Four columns carry the upper deck of a classroom robot 52.5 mm above the lower one. At both ends an M2.5 screw, 6 mm long, comes in on the axis through a deck 2.5 mm thick; students undo the upper screws each time they change the cells. A hand leaning on a corner of the deck with 50 N can push one column down with about 65 N and pull at another with 20 N. Ribs and walls on the decks leave 4 mm free round the axis, and forty columns are needed a year.

Threads cut in plastic would wear out with every change of cells, so each end gets a brass insert. An M2.5 insert 4 mm long needs a 3.5 mm hole. I make the hole 6 mm deep, which leaves room below for displaced plastic.

The hole settles the diameter. At 6.5 mm there is a 1.5 mm wall round the insert, and the column stays inside its 4 mm radius. The weakest section is that ring of 23.6 mm², where 65 N gives under 3 MPa. Over 52.5 mm the column is also far from buckling.

I print it upright and solid in PLA, with a brim to keep so slim a part on the bed. Upright, it comes out round, with both holes on the axis. The price is that the layers lie across the column, so a hard sideways knock is what would break it.

The part in CadQuery (millimetres):

```python
"""Pillar."""

import cadquery as cq

M25 = 2.5
PILLAR_D, PILLAR_L = 6.5, 52.5
INSERT_HOLE_D = M25 + 1
INSERT_HOLE_L = 6

pillar = (
    cq.Workplane("XY")
    .circle(PILLAR_D / 2)
    .extrude(PILLAR_L)
    .faces("<Z")
    .workplane()
    .hole(INSERT_HOLE_D, INSERT_HOLE_L)
    .faces(">Z")
    .workplane()
    .hole(INSERT_HOLE_D, INSERT_HOLE_L)
)

result = pillar
```
